Operators work our AGV from a touchscreen and three buttons on its flank. The bezel frames them and closes the opening in the panel behind.

Centre everything on that opening, which is 214 wide and 100 high in 1.5 mm steel. Four 4.5 mm holes surround it, 65 to each side and 57 above and below centre. They also hold the display from behind. The visible screen is 142 × 86, and the display's body is 156 wide and 98 high.

The buttons have 19 mm threads, heads up to 23 mm across and nuts 22 mm across flats. One push button goes ahead of the screen; the other goes behind it, above the emergency stop. Their nuts must pass through the opening beside the display. The stop will be struck with the palm. Nothing on the front should invite a screwdriver. We build 300 vehicles a year.

With no fasteners allowed on the front, the bezel carries four M4 clinch studs on its back. They pass through the panel and the display's lugs, so one set of nuts holds both. A plate 3 mm thick gives the studs their seat and spreads a palm's blow on the stop button. It is 5052 aluminium, laser-cut, tumbled to break the edges, then powder coated.

The outside is 234 × 128 mm. It laps the opening by 10 mm at the ends and 14 mm above and below, where the studs need metal.

Between the display's body at 78 mm and the opening's edge at 107 mm there is a 29 mm strip. The buttons sit near its middle, 93 mm from centre, which leaves at least 1 mm past the corners of their nuts. The rear pair is 44 mm apart, to keep the stop distinct.

The screen window is 144 × 88 mm, 1 mm clear along every side and 0.6 mm at its rounded corners.

The part in build123d (millimetres):

```python
"""Bezel."""

from build123d import *

BEZEL_L = 234
BEZEL_H = 128
BEZEL_T = 3
SCREEN_L, SCREEN_H = 144, 88
BUTTON_D, BUTTON_DX, BUTTON_DZ = 19, 93, 22
BEZEL_STUD_DX = 65
BEZEL_STUD_DZ = 57


def corners(dx, dy, centre=(0, 0)):
    return [(centre[0] + i * dx, centre[1] + j * dy) for i in (-1, 1) for j in (-1, 1)]


BEZEL_STUDS = corners(BEZEL_STUD_DX, BEZEL_STUD_DZ)
BEZEL_BUTTONS = [(-BUTTON_DX, BUTTON_DZ), (BUTTON_DX, BUTTON_DZ), (BUTTON_DX, -BUTTON_DZ)]


def holes(d, points):
    """Round holes in the sketch at hand."""
    with Locations(*points):
        Circle(d / 2, mode=Mode.SUBTRACT)


with BuildPart() as bezel:
    with BuildSketch():
        RectangleRounded(BEZEL_L, BEZEL_H, 4)
        RectangleRounded(SCREEN_L, SCREEN_H, 2, mode=Mode.SUBTRACT)
        holes(BUTTON_D + 0.4, BEZEL_BUTTONS)
        holes(4, BEZEL_STUDS)
    extrude(amount=BEZEL_T)

result = bezel.part
```
